This is the mouthpiece of a remote-controlled water cannon. Distances run forward from the face where it lands.

- Barrel: M84x1.5 male thread that ends at 24 mm; the joint must be sealed there.
- A spoked disc, 78 mm across, sits from 24 to 44 mm and must be held in place. It carries an 18 mm stem on the axis.
- On the stem sits a baffle: a cone from 20 mm diameter at 198 mm to 76 mm at 210 mm.
- A sleeve with a 90 mm bore slides outside. Its rear edge moves from 106 to 136 mm, and its bore is 104 mm long. No water may pass between.
- Flow: 80 L/s at 10 bar; pressure up to 16 bar.
- Dirty water, heat, frequent sliding.
- 120 a year.

Mouth, baffle and sleeve set the jet. The body ends at 200 mm with a 74 mm opening, which leaves a ring gap of 8.8 mm to the baffle's cone. That is about 1,950 mm², and 80 L/s passes it at 41 m/s. The ring between the baffle's rim and the sleeve's bore is tighter: π/4 × (90² − 76²) = 1,825 mm², or 44 m/s. 10 bar can give 44.7 m/s, but only without losses: the 44 m/s alone take 9.6 bar. The water comes through the 62 mm bore, round the stem, at 29 m/s, which is worth 4.2 bar. If the sharp turns at cone and sleeve cost only a tenth of that, the last 0.4 bar is gone, and they cost more. So the part as drawn misses 80 L/s at 10 bar.

The baffle must change, not the body. With a cone from 20 mm diameter at 198 mm to 70 mm at 212 mm, the gap at the mouth grows to 11.4 mm, or 2,460 mm², and the ring at the rim to π/4 × (90² − 70²) = 2,513 mm². 80 L/s then pass the mouth at 33 m/s, which takes 5.3 bar and leaves 4.7 bar for losses. The flow at 10 bar must still be measured with that baffle. Upstream the bore narrows gently from 70 to 62 mm, so the water speeds up gradually.

It is turned from 6061-T6 and anodised. From the rear, the bore has the M84x1.5 thread, a 2 mm step for an O-ring in front of the barrel's end, and a 78.15 mm seat that traps the disc.

Outside, the front 94 mm are 89.85 mm in diameter for the sleeve, and a 94 mm shoulder stops it at the back. Two O-ring grooves at 158 and 168 mm stay inside the sleeve's bore at both ends of its stroke. Pressure pushes the body off with at most 1.6 × π/4 × 84² = 8.9 kN, little for that thread.

The part in OpenSCAD (millimetres):

```openscad
// Nozzle body. Z runs forward from the cannon's tilt axis; the face where the body lands, the brief's zero, is at z = 258.

$fn = 180;

EDGE = 0.5;
CORD_DEPTH = 2;
CORD_GROOVE = 3.4;
SLIDING_DEPTH = 2.2;
BARREL_NECK = 84;
COLLAR_ENDS = [218, 258];
BARREL_END = 282;
NOZZLE_D = 90;
NOZZLE_END = 458;
NOZZLE_TAPER = [352, 378];
NOZZLE_THROAT = 62;
NOZZLE_SEALS = [416, 426];
SPIDER_D = 78;
SPIDER_ENDS = [282.2, 302];
SPIDER_WINDOWS = [20, 70];
SLEEVE_ENDS = [364, 484];

back = COLLAR_ENDS[1];
shoulder = BARREL_END + CORD_DEPTH;

flange_r = 102 / 2;
flange_end = BARREL_END + 6;
body_r = (NOZZLE_D + 4) / 2;
nose_r = (NOZZLE_D - 0.15) / 2;
neck_r = BARREL_NECK / 2;
spider_r = (SPIDER_D + 0.15) / 2;
window_r = SPIDER_WINDOWS[1] / 2;
throat_r = NOZZLE_THROAT / 2;

// Half section of the turned piece. Square outer corners get a lead-in chamfer.
module section() {
    polygon([
        // outside, z rising
        [flange_r - EDGE, back],
        [flange_r, back + EDGE],
        [flange_r, flange_end - EDGE],
        [flange_r - EDGE, flange_end],
        [body_r, flange_end],
        [body_r, SLEEVE_ENDS[0] - EDGE],
        [body_r - EDGE, SLEEVE_ENDS[0]],
        [nose_r, SLEEVE_ENDS[0]],
        [nose_r, NOZZLE_END - EDGE],
        [nose_r - EDGE, NOZZLE_END],
        // inside, z falling
        [throat_r + 6, NOZZLE_END],
        [throat_r, NOZZLE_END - 6],
        [throat_r, NOZZLE_TAPER[1]],
        [window_r, NOZZLE_TAPER[0]],
        [window_r, SPIDER_ENDS[1] + EDGE],
        [window_r + EDGE, SPIDER_ENDS[1]],
        [spider_r, SPIDER_ENDS[1]],
        [spider_r, shoulder + EDGE],
        [spider_r + EDGE, shoulder],
        [neck_r, shoulder],
        [neck_r, back + EDGE],
        [neck_r + EDGE, back]
    ]);
}

// Half section of a ring groove between two diameters.
module groove(inner, outer, z, width) {
    translate([inner / 2, z])
        square([(outer - inner) / 2, width]);
}

rotate_extrude()
    difference() {
        section();
        groove(BARREL_NECK - 1, BARREL_NECK + 1, shoulder - 4, 4);
        for (z = NOZZLE_SEALS)
            groove(NOZZLE_D - 2 * SLIDING_DEPTH, NOZZLE_D + 1, z - CORD_GROOVE / 2, CORD_GROOVE);
    }
```
